- Dry middle section of a swimming robot, 2 m down in pool water. Five a year.
- Datum: nose tip; x aft, y starboard, z up. Sizes in mm.
- Nose joins at x 70: ellipse 74 by 54, M3 screws at y ±20.5, z -13.5.
- Stern plate joins at x 285, 140 wide, 76 high: sixteen M3 screws 5 inside the edge, face seal 9.5 inside, 3 mm dowels at y -65, z 4 and y 65, z 0.
- Sled enters from astern: 112 wide, 48 high with its straps and leads, tray at z 2 to 5, screws at y ±53, z -5.5.
- M10 fittings face forward, with 13 of thread: x 67, y ±11; x 170, y ±54.
- Modem mount: M3 at x 255 and 273, y ±23.
- Belly pod: 12 mm pilots at x 177 and 214, tilted 2.8°; 250 N forwards.
- Stop key with magnet tip, held by an O-ring: 7.3 diameter, port side, x 190; reed switch inside.
- Leak probe glued to the floor at x 254.5, y 0, z -32.5. The hull's leads run aft to a plug on the sled at y -34.

The room inside is bigger than its mouth, and five a year won't carry a mould, so I print it in PA12 powder. The seal faces are then milled and the key's socket reamed, and epoxy closes the pores.

The wall is 5 mm. The ribs are only 3 mm high, too low to count as supports, so I take the roof as a flat strip across the 130 mm between the flat sides: 0.2 bar gives 0.75 · 0.02 · 130² / 5² = 10 MPa, and printed PA12 breaks at about 45. The front wall is 10 mm, and a 3 mm spigot on it makes up the 13 mm of thread. The shoulder fittings sit in 22 mm wells.

The mouth is 115 by 51 mm, which passes the sled's 112 by 48 mm. Slots with flared ends guide the tray. Blind bosses back the inserts for modem and pod, so no screw opens the dry room. The pod's front pilot has a round seat and the rear one a slot 1 mm longer, so their spacing needn't be exact. The key's socket is blind too, with 2.5 mm of wall between key and reed.

CAD program (CadQuery, mm):

```python
"""Hull."""

import math
import cadquery as cq

LENGTH = 420
SKIN = [(0, 0, 0), (1, 5, 4), (4, 10, 8), (12, 16.5, 13), (30, 24.5, 19), (70, 37, 27), (120, 51.5, 32.5),
        (180, 70, 37), (205, 80, 38), (235, 86.5, 39), (265, 87, 39), (290, 87, 37.7), (305, 87, 35),
        (322, 87, 29), (335, 87, 21.5), (347, 87, 15.3), (363, 87, 10), (395, 87, 4.7), (LENGTH, 87, 1.6)]
SIDE = 70                 # half the width over the flat sides
FIT = 0.3                 # a side, between a printed face and what it holds
PUSH_FIT = 0.2            # where a screw, a nut or glue then holds the two
LEAD_IN = 0.5
M3_HEAD_ROOM = 6.4
M3_INSERT = (4, 6)
INSERT_RELIEF = 1.5       # hole under an insert
NOSE_END = 70
NOSE_SCREWS = [(s * 20.5, -13.5) for s in (-1, 1)]
SPIGOT_D, SPIGOT_H, FRONT_PORT_Y = 24, 3, 11
HULL_END, HULL_WALL, FRONT_WALL = 285, 5, 10
FLANGE_LENGTH, FLANGE_WIDTH = 12, 12.5
RIBS, RIB_WIDTH, RIB_HEIGHT = (155, 203, 245), 4, 3
WELL_Y, WELL_D = 54, 22                                 # the two wells in the shoulders
WELL_MOUTH_X, WELL_MOUTH = 150, (18, 10.8)              # middle and half axes of an oval that leaves each well's lip 0.9 thick
WELL_FLOOR, WELL_WALL = 170, 4.5
RAIL_X, RAIL_Y, RAIL_Z = (212, 264), 49, (-10, 10)
RAIL_UNDERSIDE, RAIL_BOSS = -1, 11
LUG_END, LUG_Z = 92, (-4, 10)                           # two lugs carry the tray's front end
FUNNEL = (6, 3)           # length and depth of the lead-ins of rails and lugs
RAMP_SIZE = (14, 56, 9)   # lifts a sagging sled over the sill of the opening
PROBE_Z = -32.5
LOOM_Z, LOOM_SLOT, LOOM_SLIT, CLIP_WALL = -24, 3.4, 1.6, 1.6    # clips on the ribs hold the hull's leads clear of the sled
FRONT_CLIP_Z = -21
BOSS_D, BOSS_FLOOR = 10, 3                              # behind each blind hole in the wall
KEY_X = 190
KEY_SOCKET_D = 7.5
KEY_DEPTH = 7.5
KEY_FLOOR = 2.5
REED_Y = KEY_DEPTH + KEY_FLOOR - SIDE
PORT_D = 10
PORT_PITCH = 1.5
PORT_STEM = 13
PORT_RELIEF = 1           # at the mouth of a tapped port; keeps the tap's burr off the seat
BULKHEAD_T = 6
JOINT_CROWN, JOINT_RADIUS, JOINT_CORNER = 37.8, 169, 20     # the outline that seal and opening follow
SCREW_INSET, SCREW_PITCH, SCREWS_IN_ROW = 5, 17, 8
DOWEL_D, DOWEL_LENGTH, DOWEL_OFFSET = 3, 16, 4          # one stands higher, so that the joint fits one way only
DOWELS = [(SCREW_INSET - SIDE, DOWEL_OFFSET), (SIDE - SCREW_INSET, 0)]
DOWEL_PROUD = (DOWEL_LENGTH - BULKHEAD_T) / 2
DOWEL_SLOT = 0.8
TRAY_Z = (2, 5)
PRONG_X = (83, 94)
PRONG_Y = (22, 30)
TAB_Y = (47, 56)
TRAY_SCREWS = [(-53, -5.5), (53, -5.5)]
HULL_PLUG = (-34, -7, 22)
MODEM_X = 264
SADDLE_SCREWS, SADDLE_INSERT_Z = [(sx * 9, sy * 23) for sx in (-1, 1) for sy in (-1, 1)], 37       # into blind inserts
TRIM_AT, TRIM_TILT = (165, 0, -59.5), 2.8
TRIM_COLUMNS = (11, 48)
TRIM_PILOT_D = 12
TRIM_PILOT_TOP = 25.5
TRIM_PILOT_SLOT = 1
AFT = (1, 0, 0)
FORE = (-1, 0, 0)
UP = (0, 0, 1)
DOWN = (0, 0, -1)
PORT = (0, -1, 0)


def facing(way, x, y, z):
    """A place whose z points along way."""
    return cq.Location(cq.Plane((x, y, z), UP if way in (AFT, FORE) else AFT, way))


def skin(x):
    """Half width and half height at x, on curves through SKIN that never overshoot it."""
    k = min(max(sum(row[0] <= x for row in SKIN) - 1, 0), len(SKIN) - 2)
    step = SKIN[k + 1][0] - SKIN[k][0]
    t, sizes = (x - SKIN[k][0]) / step, []
    for i in (1, 2):
        rates = [(b[i] - a[i]) / (b[0] - a[0]) for a, b in zip(SKIN, SKIN[1:])]
        slopes = [rates[0], *(2 * p * q / (p + q) if p * q > 0 else 0 for p, q in zip(rates, rates[1:])), rates[-1]]
        sizes.append((1 + 2 * t) * (1 - t) ** 2 * SKIN[k][i] + t * (1 - t) ** 2 * step * slopes[k]
                     + t * t * (3 - 2 * t) * SKIN[k + 1][i] + t * t * (t - 1) * step * slopes[k + 1])
    return sizes


def skin_z(x, y, grow=0):
    wide, high = skin(x)
    return (high + grow) * math.sqrt(1 - (y / (wide + grow)) ** 2)


def spread(start, end, count):
    return [start + (end - start) * k / (count - 1) for k in range(count)]


def envelope(stations, wall=0):
    """The skin between the first and the last station, or the room that a wall leaves inside it."""
    sections = []
    for x in stations:
        wide, high = (size - wall * math.hypot(1, after - size) for size, after in zip(skin(x), skin(x + 1)))
        sections.append(cq.Workplane("YZ", origin=(x, 0, 0)).ellipse(wide, high).val())
    return cq.Workplane(obj=cq.Solid.makeLoft(sections))


def hull_skin():
    return envelope(spread(NOSE_END, HULL_END, 22))


def block(xs, ys, zs):
    return (cq.Workplane("XY", origin=(min(xs), min(ys), min(zs)))
            .box(*(max(v) - min(v) for v in (xs, ys, zs)), centered=False))


def cone(r1, r2, height):
    """A cone that ends at z = 0, with r2 there."""
    return cq.Workplane(obj=cq.Solid.makeCone(r1, r2, height, cq.Vector(0, 0, -height)))


def at(places, tool):
    """A copy of the tool at each place."""
    return cq.Workplane("XY").newObject([tool.val().moved(place) for place in places])


def holes(places, d, depth, lead_in=0):
    """Flat-bottomed holes that go into the face at each place."""
    tool = cq.Workplane("XY").circle(d / 2).extrude(-depth)
    if lead_in:
        tool = tool.union(cone(d / 2, d / 2 + lead_in, lead_in))
    return at(places, tool)


def insert_holes(places):
    return holes(places, M3_INSERT[0], M3_INSERT[1] + INSERT_RELIEF, 0.3)


def joint_outline(x, inset):
    """The face at x whose edge lies so far inside the skin at the joint, in arcs and straights."""
    radius, side = JOINT_RADIUS - inset, SIDE - inset
    corner = JOINT_CROWN - JOINT_RADIUS + math.sqrt(radius ** 2 - side ** 2)
    outline = (
        cq.Workplane("YZ", origin=(x, 0, 0))
        .moveTo(-side, -corner)
        .threePointArc((0, inset - JOINT_CROWN), (side, -corner))
        .lineTo(side, corner)
        .threePointArc((0, JOINT_CROWN - inset), (-side, corner))
        .close()
    )
    face = cq.Face.makeFromWires(outline.val())
    return face.fillet2D(JOINT_CORNER - inset, face.Vertices())


JOINT_SCREWS = [(y, s * round(skin_z(HULL_END, y, -SCREW_INSET), 1)) for s in (1, -1)
                for y in (SCREW_PITCH * (k - (SCREWS_IN_ROW - 1) / 2) for k in range(SCREWS_IN_ROW))]
HULL_PORTS = [facing(FORE, x, s * y, 0) for x, y in ((WELL_FLOOR, WELL_Y), (NOSE_END - SPIGOT_H, FRONT_PORT_Y)) for s in (-1, 1)]
HULL_INSERTS = [facing(AFT, HULL_END, y, z) for y, z in JOINT_SCREWS] + [facing(AFT, RAIL_X[1], y, z) for y, z in TRAY_SCREWS]
SADDLE_INSERTS = [cq.Location((MODEM_X + x, y, SADDLE_INSERT_Z)) for x, y in SADDLE_SCREWS]
KEY = facing(PORT, KEY_X, -SIDE, 0)
TRIM_POD = cq.Location(TRIM_AT, (0, 1, 0), TRIM_TILT)
TRIM_INSERTS = [TRIM_POD * facing(DOWN, x, 0, TRIM_PILOT_TOP) for x in TRIM_COLUMNS]
LOOM = {name: HULL_PLUG[0] + 3.5 * (2 - k) for k, name in enumerate(("leak", "charge", "pressure", "modem", "reed"))}     # y of each lead at the hull plug
CLIPS = [(RIBS[0], LOOM["pressure"], LOOM["pressure"], FRONT_CLIP_Z), *[(x, LOOM["reed"], LOOM["charge"], LOOM_Z) for x in RIBS[1:]]]
NOSE_INSERTS = [facing(FORE, NOSE_END, y, z) for y, z in NOSE_SCREWS]

inside = SIDE - HULL_WALL
room_x = (NOSE_END + FRONT_WALL, HULL_END - FLANGE_LENGTH)

long, wide, high = RAMP_SIZE
ramp = block((room_x[1] - long, room_x[1]), (-wide / 2, wide / 2), (-SIDE, -2 * high))
ramp = ramp.cut(cq.Workplane(obj=cq.Solid.extrudeLinear(
    joint_outline(room_x[1], FLANGE_WIDTH), cq.Vector(-2 * long, 0, -2 * high))))

# the dry room
room = envelope(spread(*room_x, 18), HULL_WALL).intersect(block((0, LENGTH), (-inside, inside), (-SIDE, SIDE)))
for x in RIBS:
    rib_wide, rib_high = (size - HULL_WALL - RIB_HEIGHT for size in skin(x))
    room = room.cut(
        cq.Workplane("YZ", origin=(x, 0, 0))
        .rect(3 * SIDE, 2 * SIDE)
        .ellipse(rib_wide, rib_high)
        .extrude(RIB_WIDTH / 2, both=True)
    )
    room = room.cut(
        cq.Workplane("YZ", origin=(x, 0, 0))
        .pushPoints([(-SIDE, 0), (SIDE, 0)])
        .rect(2 * (HULL_WALL + RIB_HEIGHT), 2 * SIDE)
        .extrude(RIB_WIDTH / 2, both=True)
    )
room = room.cut(at([facing(FORE, WELL_FLOOR + PORT_STEM, s * WELL_Y, 0) for s in (-1, 1)],
                   cq.Workplane("XY").circle(WELL_D / 2 + WELL_WALL).extrude(WELL_FLOOR)))
for s in (-1, 1):
    room = (
        room
        .cut(block(RAIL_X, (s * (RAIL_Y + 2), s * SIDE), (RAIL_UNDERSIDE, RAIL_Z[1])))
        .cut(block((RAIL_X[1] - RAIL_BOSS, RAIL_X[1]), (s * RAIL_Y, s * SIDE), RAIL_Z))
        .cut(block((NOSE_END, LUG_END), (s * PRONG_Y[0], s * SIDE), LUG_Z))
    )
room = (
    room
    .cut(block((RIBS[-1], HULL_END), (-6, 6), (-SIDE, PROBE_Z)))
    .cut(ramp)
    .cut(block((WELL_FLOOR, RIBS[1]), (-SIDE, REED_Y), (-KEY_SOCKET_D, KEY_SOCKET_D)))
)
rim = LOOM_SLOT / 2 + CLIP_WALL
for x, y0, y1, z in CLIPS:
    room = room.cut(block((x - RIB_WIDTH / 2, x + RIB_WIDTH / 2), (y0 - rim, y1 + rim), (-SIDE, z + rim)))
boss_height = M3_INSERT[1] + INSERT_RELIEF + BOSS_FLOOR
room = room.cut(holes(SADDLE_INSERTS, BOSS_D, boss_height))
# sloped, so that a sagging sled rides over them
room = room.cut(at(TRIM_INSERTS, cone(BOSS_D / 2, BOSS_D / 2 + boss_height, boss_height)))

hull = hull_skin().intersect(block((0, LENGTH), (-SIDE, SIDE), (-SIDE, SIDE)))
hull = hull.union(
    cq.Workplane("YZ", origin=(NOSE_END, 0, 0))
    .slot2D(2 * FRONT_PORT_Y + SPIGOT_D, SPIGOT_D)
    .extrude(-SPIGOT_H)
)
hull = hull.faces("<X").edges().chamfer(LEAD_IN)
hull = hull.cut(room)
# opening, with its lead-in
hull = hull.cut(cq.Workplane(obj=cq.Solid.extrudeLinear(
    joint_outline(HULL_END, FLANGE_WIDTH), cq.Vector(-FLANGE_LENGTH - 1, 0, 0))))
hull = hull.newObject(hull.faces(">X").val().innerWires()[0].Edges()).chamfer(LEAD_IN)
# slots for the tray
z0, z1 = TRAY_Z[0] - FIT, TRAY_Z[1] + FIT
for x0, x1, y in ((RAIL_X[0] - 1, RAIL_X[1], TAB_Y[1]), (PRONG_X[0] - 2 * FIT, LUG_END, PRONG_Y[1])):
    hull = hull.cut(
        cq.Workplane("XZ")
        .polyline([(x0, z0), (x1 - FUNNEL[0], z0), (x1, z0 - FUNNEL[1]),
                   (x1, z1 + FUNNEL[1]), (x1 - FUNNEL[0], z1), (x0, z1)])
        .close()
        .extrude(y + FIT, both=True)
    )
# cable clips: the cores go in through the slit one by one
for x, y0, y1, z in CLIPS:
    middle = (x, (y0 + y1) / 2, z)
    hull = hull.cut(
        cq.Workplane("YZ", origin=middle)
        .rect(y1 - y0 + LOOM_SLOT, LOOM_SLOT)
        .extrude(RIB_WIDTH / 2, both=True)
        .edges("|X")
        .fillet(1)
    )
    hull = hull.cut(
        cq.Workplane("YZ", origin=middle)
        .rect(LOOM_SLIT, LOOM_SLOT + CLIP_WALL, centered=(True, False))
        .extrude(RIB_WIDTH / 2, both=True)
    )
# wells and tapped ports
hull = hull.cut(at(HULL_PORTS[:2], cq.Workplane("XY").circle(WELL_D / 2).extrude(WELL_FLOOR)))
hull = hull.cut(at([facing((0, s, 0), WELL_MOUTH_X, s * WELL_Y, 0) for s in (-1, 1)],
                   cq.Workplane("XY").ellipse(*WELL_MOUTH).extrude(SIDE - WELL_Y)))
hull = hull.cut(holes(HULL_PORTS, PORT_D - PORT_PITCH, PORT_STEM))       # sintered at the core size, then tapped
hull = hull.cut(holes(HULL_PORTS, PORT_D, PORT_RELIEF))
hull = hull.cut(at(SADDLE_INSERTS, cq.Workplane("XY").circle(M3_HEAD_ROOM / 2).extrude(HULL_WALL)))
# a round seat and a slot for the trim pod's pilots, so that the span between them needn't be exact
hull = hull.cut(at(TRIM_INSERTS[:1], cq.Workplane("XY").circle(TRIM_PILOT_D / 2 + PUSH_FIT).extrude(HULL_WALL)))
pilot_slot_d = TRIM_PILOT_D + 2 * PUSH_FIT
hull = hull.cut(at(TRIM_INSERTS[1:],
                   cq.Workplane("XY").slot2D(TRIM_PILOT_SLOT + pilot_slot_d, pilot_slot_d).extrude(HULL_WALL)))
hull = hull.cut(insert_holes(HULL_INSERTS + NOSE_INSERTS + SADDLE_INSERTS + TRIM_INSERTS))
# a hole and a slot for the dowels, so that the span between them needn't be exact
dowel_places = [facing(AFT, HULL_END, y, z) for y, z in DOWELS]
hull = hull.cut(holes(dowel_places, DOWEL_D + FIT, DOWEL_PROUD + 0.4, 0.3))
hull = hull.cut(at(dowel_places[1:],
                   cq.Workplane("XY").slot2D(DOWEL_SLOT + DOWEL_D + FIT, DOWEL_D + FIT, 90).extrude(-DOWEL_PROUD - 0.4)))
# the arming key's socket, and the groove that vents it past the ring
hull = hull.cut(holes([KEY], KEY_SOCKET_D, KEY_DEPTH, LEAD_IN))
hull = hull.cut(holes([KEY * cq.Location((KEY_SOCKET_D / 2 + 0.2, 0, 0))], 1, KEY_DEPTH))

result = hull
```
